- Holds one of a robot's knee bearings in the thigh's wall, which is only 3 mm thick.
- Datum: the wall's outer face, on the knee's axis; outward is plus.
- Wall: a laser-cut hole of 40.3 mm, and four M3 threads on a 49 mm circle.
- Bearing: 35 mm outside, 14 mm wide, from −11 to +3 mm. It goes in from outside and must not pass inward.
- An axle of 22 mm comes up to the bearing's inner ring from the inside. A 17 mm pin goes through the ring from outside and screws into the axle; its 22 mm head ends at +6 mm.
- The shin's cheek swings past at −14 mm.
- Load: up to 5.8 kN across the axis, while the knee bends through 120°.
- The two bearings of a knee must end up in line, though the wall's hole is only as good as the laser.
- 40 a year.

A 14 mm bearing can't sit in a 3 mm wall, so this cup gives it a full-width seat. It is turned from 6061-T6, with flange and seat cut in one chucking so that they are square to each other.

The seat is 34.99 mm, a light press. A 2 mm lip at the bottom, with a 31 mm hole, stops the bearing and leaves the axle free. The cup ends at −13 mm, 1 mm short of the swinging cheek.

The 40 mm spigot leaves 2.5 mm of wall round the bearing and 0.3 mm of play in the laser-cut hole. With that play the hub can settle in line with the axle, once the pin is tight and before retaining compound sets in the gap. Then the spigot bears on the sheet: 5,800 / (40 × 3) = 48 MPa, fair for aluminium.

The flange is 58 mm across and 5 mm thick. Four countersunk M3 screws keep it against the wall without standing proud. They are tightened only when the compound has set, or their cones would pull the hub out of line.

The model, in CadQuery:

```python
"""Knee hub. The wall's outer face is z = 0."""

import cadquery as cq

CLEAR = {3: 3.4, 4: 4.5, 5: 5.5, 6: 6.6, 8: 9.0}
LEAD = 0.5  # lead-in chamfers
PRESS = 0.01
KNEE_BEARING = (17, 35, 14, 22.8)
HUB_D = 58
HUB_T = 5
HUB_SPIGOT = 40
HUB_SCREWS = 49


def countersunk(body, m):
    """Clearance holes for ISO 10642 screws at the points on the stack."""
    return body.cskHole(CLEAR[m], 2 * (1.12 * m + 0.05), 90)


seat, spigot, floor = (KNEE_BEARING[1] - PRESS) / 2, HUB_SPIGOT / 2, HUB_T - 2 - KNEE_BEARING[2]
hub = (
    cq.Workplane("XZ")
    .polyline([
        (seat - 2, floor - 2),
        (spigot - LEAD, floor - 2),
        (spigot, floor - 2 + LEAD),
        (spigot, 0),
        (HUB_D / 2, 0),
        (HUB_D / 2, HUB_T - LEAD),
        (HUB_D / 2 - LEAD, HUB_T),
        (seat + LEAD, HUB_T),
        (seat, HUB_T - LEAD),
        (seat, floor),
        (seat - 2, floor),
    ])
    .close()
    .revolve(360, (0, 0), (0, 1))
)
hub = countersunk(
    hub.faces(">Z").workplane(origin=(0, 0, HUB_T)).polarArray(HUB_SCREWS / 2, 45, 360, 4),
    3,
)

result = hub
```
